Stops the push rod of an electric cylinder from turning. It sits on the piston in a round-ended seat, 10 x 55 mm, whose floor is 26.5 mm from the rod's axis, and passes out through a 10 mm slot in the hard-anodised aluminium barrel, whose wall runs from 31 to 37.5 mm. A sheet-metal arm lies on it at 47 mm. Two M4 screws go through arm and key into the piston, 17.5 and 3.5 mm below the seat's centre, and a 2.2 mm sensor lead in a 4 mm sleeve comes out 14.5 mm above it. The torque is 9 N m, or 13.5 at peak, while it slides 350 mm at up to 83 mm/s. 300 a year.

At the slot's wall, about 34 mm from the axis, 9 N m becomes 265 N. The straight flank is 45 mm long and the wall 6.5 mm thick, so the pressure is 265 / 292 = 0.9 MPa, and 1.4 at the peak. Phosphor bronze slides well on hard anodising at that pressure.

The key is 9.88 mm wide. The 0.12 mm of play lets it run freely and lets the rod turn only about 0.1 degree each way. Its rounded ends match the seat, and it is 20.5 mm high, from the seat's floor to the arm.

Three holes pass straight through: two of 4.5 mm for the screws and one of 4 mm for the lead's sleeve. I mill it from bar, both flanks from one zero, because they alone decide the fit.

The model, in build123d:

```python
"""Guide key. Lies along its x axis, which points up; z points out of the barrel. The origin is the centre of the seat's floor, 26.5 mm from the rod's axis."""

from build123d import *

CLEAR = {3: 3.4, 4: 4.5, 5: 5.5, 6: 6.6, 8: 9.0}
KEY_W, KEY_L, KEY_AT, KEY_FLOOR, KEY_TOP, KEY_PLAY = 10, 55, 41.5, 26.5, 47, 0.12
KEY_SCREWS = (24, 38)
KEY_CABLE_AT = 56
KEY_CABLE_D = 4


def holes(points, d, start, depth, plane=Plane.XY):
    """Holes from the level start, depth along the plane's normal."""
    with Locations(*[plane.location * Pos(x, y, start + depth / 2) for x, y in points]):
        Cylinder(d / 2, abs(depth), mode=Mode.SUBTRACT)


with BuildPart() as key:
    with BuildSketch():
        SlotOverall(KEY_L - KEY_PLAY, KEY_W - KEY_PLAY)
    extrude(amount=KEY_TOP - KEY_FLOOR)
    holes([(z - KEY_AT, 0) for z in KEY_SCREWS], CLEAR[4], 0, KEY_TOP - KEY_FLOOR)
    holes([(KEY_CABLE_AT - KEY_AT, 0)], KEY_CABLE_D, 0, KEY_TOP - KEY_FLOOR)

result = key.part
```
